- Cover for the inner side of a front wheel and its brake on a pool chair. It keeps feet, towels and fingers out of them.
- Datum: wheel axle; x to the rear, z up, depth measured from the vertical side plate that carries the axle, in mm.
- Wheel: 160 in diameter, tread at depth 16 to 66, axle cap out to depth 75. The deck is at z −80.
- Brake parts reach 104 behind the axle and 99 above it.
- Four M6 screws at (48, 137), (208, 85), (393, 125) and (103, −8), each through a spacer post 20 in diameter and 91 long that stands on the plate.
- A 5 mm brake cable runs along the plate, 5 mm off it, at z 68 and leaves at the rear.
- Room: depth 140, no further forward than x −100, at least 20 above the deck.
- Sun, splashes and warm floors; 200 a year.

A deep, smooth cover at 200 a year suits vacuum forming, and ASA keeps its colour in the sun. The wall is 3 mm. The sides have 3.5° of draft so that the shell leaves its tool, and the edge of the face is rounded.

The body is 562 mm long and its lower edge runs 28 mm above the deck. It is 93 mm deep, and its rim stops 1 mm short of the side plate. The posts therefore take the screws' clamping and the thin rim takes none.

The wheel must reach the floor, so the skirt is cut away below z 20 from the nose to 88 mm behind the axle. The cut is 70 mm deep from the rim, which passes the tread. The screw behind the wheel stands 103 mm from the axle, and its post clears the tyre by 13.

The cable leaves by a 10 mm hole centred 4 mm from the rim. That makes it open to the rim, so the shell can come off with the cable still connected.

CAD program (CadQuery, mm):

```python
"""Far shell. The wheel axle lies at x = -508, y = 80; x runs to the rear, y up, and z inward from the rim, which is 1 mm off the side plate."""

import math
import cadquery as cq

SHELL = [(-524, 100, 72), (-72, 66, 38), (-127, 175, 93), (-478, 150, 118)]
SHELL_ROUND, SHELL_ROUND_H = (13, 13, 13, 13), 13  # how far the edge rolls in at each circle, and over what height
SKIN, DRAFT = 3, 3.5
SPACER_L = 91
RIM_GAP = 1
SHELL_H = SPACER_L + SKIN - RIM_GAP
SHELL_POSTS = [(-460, 217), (-300, 165), (-115, 205)]
LOW_POST = (-405, 72)  # the screw behind the wheel goes into the side plate; its post has room to slide round it
SHELL_NOTCHES = [(-630, -420, 100, 70)]
SHELL_REAR, KEYHOLE_D = -34, 10  # the brake cable leaves by a hole that is open to the rim
WHEEL_D = 160
AXLE_Z = WHEEL_D / 2
CAM_UP = 30
CAM_ARM = 38
CABLE_IN = 5
CABLE_Z = AXLE_Z + CAM_UP + CAM_ARM


def polar(length, degrees):
    return cq.Vector(length * math.cos(math.radians(degrees)), length * math.sin(math.radians(degrees)))


def heading(v):
    return math.degrees(math.atan2(v.y, v.x))


def belt(circles, z):
    """The outline at height z of a belt laid anticlockwise round circles (x, y, radius)."""
    centres, radii, normals = [cq.Vector(*c[:2]) for c in circles], [c[2] for c in circles], []
    for k in range(len(circles)):
        step = centres[(k + 1) % len(circles)] - centres[k]
        normals.append(heading(step) - math.degrees(math.acos((radii[k] - radii[(k + 1) % len(circles)]) / step.Length)))
    outline = cq.Workplane("XY", origin=(0, 0, z))
    for k, (centre, r) in enumerate(zip(centres, radii)):
        enter, leave = normals[k - 1], normals[k]
        middle = enter + ((leave - enter) % 360) / 2
        start, mid, end = ((centre + polar(r, a)).toTuple()[:2] for a in (enter, middle, leave))
        outline = outline.lineTo(*start) if k else outline.moveTo(*start)
        outline = outline.threePointArc(mid, end)
    return outline.close().val()


def pod(circles, rolls, roll_h, height, wall=0, below=0):
    """A pod's body on its rim at z = 0; with a wall, the room inside it."""
    skirt, slope = height - roll_h, math.tan(math.radians(DRAFT))
    rows = [(z, [wall + z * slope] * len(circles)) for z in (-below + (skirt + below) * k / 6 for k in range(6))]
    for k in range(7):
        a = math.radians(14 * k)
        z = skirt + (roll_h - wall) * math.sin(a) / math.sin(math.radians(84))
        rows.append((z, [wall + z * slope + (roll - wall) * (1 - math.cos(a)) for roll in rolls]))
    wires = [belt([(x, y, r - i) for (x, y, r), i in zip(circles, insets)], z) for z, insets in rows]
    return cq.Workplane(obj=cq.Solid.makeLoft(wires))


SHELL_FORM = (SHELL, SHELL_ROUND, SHELL_ROUND_H, SHELL_H)
KEYHOLE = (SHELL_REAR, CABLE_Z, CABLE_IN - RIM_GAP)

cover = pod(*SHELL_FORM).cut(pod(*SHELL_FORM, wall=SKIN, below=2))

for x0, x1, top, depth in SHELL_NOTCHES:
    cover = cover.cut(cq.Workplane("XY", origin=(x0, -10, -1)).box(x1 - x0, top + 10, depth + 1, centered=False))

cover = cover.cut(
    cq.Workplane("XY", origin=(0, 0, SHELL_H))
    .pushPoints([*SHELL_POSTS, LOW_POST])
    .cylinder(4 * SKIN, 3.3)
)
cover = cover.cut(cq.Workplane("YZ", origin=KEYHOLE).cylinder(4 * SKIN, KEYHOLE_D / 2))

result = cover
```
